A pallet cart pulls itself along steel rails by this tread. It sits on a steel hub rim, 104 mm in diameter and 40 mm wide, whose axle runs 59.6 mm above the rail. Other wheels share the load only once the tread is squeezed by 0.4 mm. The rail's inner edge is rounded, and its flat begins 2 mm outward of the tread's inner face.

Worst load is 3.6 kN, with up to 44 N m of drive or braking torque and speeds of 110 m/min. The halls are dry and dusty. The tread must never creep on its rim. 800 a year are needed.

Grip and quiet running on steel call for an elastomer, and TPU stands the wear. It is injection moulded straight onto the blasted and primed rim, so the bond holds it and no fastener is needed. The quantity pays for a simple mould.

The outside diameter is 120 mm, which makes the tread 8 mm thick and gives the 0.4 mm of squeeze at the set axle height. That is 5% of its thickness, over a contact about 2 × √(2 × 60 × 0.4) = 14 mm long.

Torque loads the bond only near the contact with the rail, not all round the rim: 44 N m / 52 mm = 850 N on about 14 × 36 = 500 mm², or 1.7 MPa. A sound bond of TPU on blasted and primed steel holds several times that.

Both edges are bevelled by 2 mm. With the cart centred, the running face so begins where the rail's flat does, and the tread stays off the rounded edge.

CAD program (build123d, mm):

```python
"""Drive tyre."""

from build123d import *

WHEEL_D = 120
WHEEL_W = 40
TYRE_T = 8
HUB_D = WHEEL_D - 2 * TYRE_T


def outline(points):
    with BuildSketch() as sketch:
        Polygon(*points, align=None)
    return sketch.sketch


def half_section(points):
    """Radius and height, for a revolve about z."""
    return Plane.XZ * outline(points)


TYRE_OUTSIDE = [(WHEEL_D / 2 - 2, 0), (WHEEL_D / 2, 2), (WHEEL_D / 2, WHEEL_W - 2), (WHEEL_D / 2 - 2, WHEEL_W)]
TYRE_INSIDE = [(HUB_D / 2, 0), (HUB_D / 2, WHEEL_W)]

with BuildPart() as tyre:
    revolve(half_section(TYRE_OUTSIDE + TYRE_INSIDE[::-1]), Axis.Z)

result = tyre.part
```
